Two levers, one at each end of a bar, press burettes into V rests; 10,000 a year, left and right. Datum: hinge axis, x outward, y away from the bar.
- Hinge: 2.5 mm pin across a 5 mm wide slot, whose floor is at y -8.7. A web in the slot, face at x 2.8 and top at y -3, must stop the lever at 31° open.
- An M5 stud, pivoted at (14, -13.4), passes through. Its 12 mm washer presses the lever toward the bar, and must stay square to the stud at every angle.
- A spring round the stud, 9 mm outside, pushes the lever open.
- Tubes: 8 mm with its axis at (52.5, -11), up to 35 mm at (52.5, 6). The rests leave 25 mm between them.
- Rubber tubing, 5 mm bore and 1.5 wall, must cover the contact.
- Hard twist: 900 N at the washer, 240 N at the glass.
- Caustic splashes, wiped off.

Bending peaks at the stud: 240 N x 38.5 mm = 9,240 N mm. The arm is therefore 23 mm wide and 5.6 thick there, which leaves about 105 MPa beside the slot. It narrows to a finger of 7.5 x 5.2 mm, which passes between the rests and stretches the tubing enough to hold it.

Gravity die casting in CC754S brass, with a proof stress of 120 MPa, cores the slot and forms the tongue in one go. The lever is symmetrical but for a flat where the gate is ground off, so one mould serves left and right. Nickel plating protects it.

The washer sits on a ridge of 6 mm radius that falls away by 20 degrees on both sides, so it can rock. Under the ridge the slot has a short waist, 5.8 x 5.6 mm, which keeps the stud in line, and flares to both faces. A shallow cup seats the spring. The tongue is 4.5 mm thick at the hinge, and its tail reaches 7.5 mm below the axis to meet the web.

The model, in build123d:

```python
"""Jaw."""

from math import cos, radians, tan
from build123d import *

DRAFT = 2  # degrees, on the die castings
SEAM_H, SEAM_W, SEAM_SLOPE = 0.25, 1.4, 30  # the bead along their parting
CHAMFER = 0.5
BAR_T, BAR_EDGE = 5, 1
LUG_W = 10.8
CLEVIS_W, TONGUE_PLAY, TONGUE_EDGE = 5, 0.5, 0.6
CUP_D = 9.5
JAW_CUP = 0.5
PIN_D, PIN_PLAY = 2.5, 0.1
ARM = [(-5, 7.1, 3.8, 10.5, 1), (1, 7.5, 4.6, 13, 1), (7.5, 7.8, 5.3, 19, 1), (14, 7.9, 5.6, 23, 1),
       (20, 7.9, 5.5, 21, 1.1), (26, 7.7, 5.3, 15, 1.3), (32, 7.4, 5.2, 11.5, 1.7)]
FINGER = [(38.5, 6.8, 8.5), (44.5, 5.9, 7.5), (50.5, 5.6, 7.5), (56.5, 6, 7.5), (61, 6.8, 7.5)]  # x, height and width
FINGER_T = 5.2
JAW_END_R = 0.9
GATE_FLAT = 11.3  # where the gate is ground off one side
TONGUE = [(6.5, 7), (-4.6, 7), (-3.6, -7.5), (-1.2, -7.5), (4.2, 0.5), (4.6, 4.3), (6.5, 5.6)]  # its tail is the opening stop
RIDGE_X, WAIST_Y, WAIST_T = ARM[3][:3]
RIDGE_Y, RIDGE_R, RIDGE_SLOPE, ROCKER_L, ROCKER_W = 11.2, 6, 20, 14.5, 12.8
WAIST_L, WAIST_W, WAIST_R = 5.8, 5.6, 2.2  # the slot under it keeps the stud in line with the ridge, and flares to both faces
WASHER_D = 12
NUT_H = 4.2
SLOPE = tan(radians(DRAFT))
PLAN = Plane((0, 0, 0), x_dir=(1, 0, 0), z_dir=(0, 1, 0))  # level with the hinge axis, facing away from the bar
PIN_HOLE = PIN_D + PIN_PLAY


def make_blade(outline, thickness):
    """The tongue: drafted, and of that thickness at the hinge."""
    with BuildPart() as blade:
        with BuildSketch() as side:
            Polygon(*outline, align=None)
            fillet(side.vertices().filter_by(lambda v: abs(v.X) < TONGUE[0][0]), BAR_EDGE)
        extrude(amount=thickness, both=True)
        with BuildSketch(Plane.YZ):
            Polygon(*[(y * LUG_W, z * (thickness / 2 + SLOPE * y * LUG_W)) for y, z in [(-1, -1), (1, -1), (1, 1), (-1, 1)]], align=None)
        extrude(amount=LUG_W, both=True, mode=Mode.INTERSECT)
        fillet(blade.edges().filter_by(lambda e: abs(e.center().Z) > 1), TONGUE_EDGE)
    return blade.part


def make_rocker():
    """The washer's room in the jaw's back; its floor falls away to both sides of the ridge."""
    slope = radians(RIDGE_SLOPE)
    peak, eaves = RIDGE_R / cos(slope) - RIDGE_R, ROCKER_L * tan(slope)
    with BuildPart() as room:
        with BuildSketch() as side:
            Polygon((-ROCKER_L, peak - eaves), (0, peak), (ROCKER_L, peak - eaves), (ROCKER_L, NUT_H), (-ROCKER_L, NUT_H), align=None)
            fillet(side.vertices().filter_by(lambda v: v.X == 0), RIDGE_R)
        extrude(amount=ROCKER_W, both=True)
        with BuildSketch(PLAN.offset(-eaves / 2)):
            SlotOverall(ROCKER_L, ROCKER_W)
        extrude(amount=ROCKER_L, taper=-DRAFT, mode=Mode.INTERSECT)
    return room.part


def make_jaw_casting():
    rows = ARM + [(x, y, FINGER_T, w, 0.45 * FINGER_T) for x, y, w in FINGER]
    with BuildPart() as jaw:
        for x, y, t, w, r in rows:  # arm and finger
            with BuildSketch(Plane.YZ.offset(x)) as section:
                face = w / 2 - t * SLOPE
                Polygon((y, -w / 2), (y + t / 2, -face), (y + t / 2, face), (y, w / 2), (y - t / 2, face), (y - t / 2, -face), align=None)
                fillet(section.vertices().filter_by(lambda v: abs(v.X - y) > 1), r)
        loft()
        fillet(jaw.faces().sort_by(Axis.X)[0].edges() + jaw.faces().sort_by(Axis.X)[-1].edges(), JAW_END_R)
        for x, y, _, w, _ in rows:  # seam; it runs out under the sleeve
            with BuildSketch(Plane.YZ.offset(min(max(x, ARM[0][0] + JAW_END_R), FINGER[-1][0] - JAW_END_R))):
                crest = w / 2 + (SEAM_H if x <= FINGER[0][0] else -CHAMFER)
                foot = crest - SEAM_W / 2 * tan(radians(SEAM_SLOPE))
                Polygon((y, -crest), (y + SEAM_W / 2, -foot), (y + SEAM_W / 2, foot), (y, crest), (y - SEAM_W / 2, foot), (y - SEAM_W / 2, -foot), align=None)
        loft()
        add(make_blade(TONGUE, CLEVIS_W - TONGUE_PLAY))
        with BuildSketch(PLAN.offset(WAIST_Y)), Locations((RIDGE_X, 0)):  # ridge
            Circle(WASHER_D / 2)
        extrude(amount=WAIST_T, taper=DRAFT)
        add(Pos(RIDGE_X, RIDGE_Y) * make_rocker(), mode=Mode.SUBTRACT)
        with BuildSketch(PLAN.offset(WAIST_Y - WAIST_T / 2 + JAW_CUP)), Locations((RIDGE_X, 0)):
            Circle(CUP_D / 2)
        extrude(amount=-BAR_T, taper=-DRAFT, mode=Mode.SUBTRACT)
        for rise in (-BAR_T, 0, BAR_T):
            with BuildSketch(PLAN.offset(WAIST_Y + rise)), Locations((RIDGE_X, 0)):
                RectangleRounded(WAIST_L + 2 * abs(rise) * tan(radians(RIDGE_SLOPE)), WAIST_W + 2 * abs(rise) * SLOPE, WAIST_R)
        loft(ruled=True, mode=Mode.SUBTRACT)
    return jaw.part


with BuildPart() as jaw:
    add(make_jaw_casting())
    split(bisect_by=Plane.XY.offset(-GATE_FLAT))
    Hole(PIN_HOLE / 2)

result = jaw.part
```
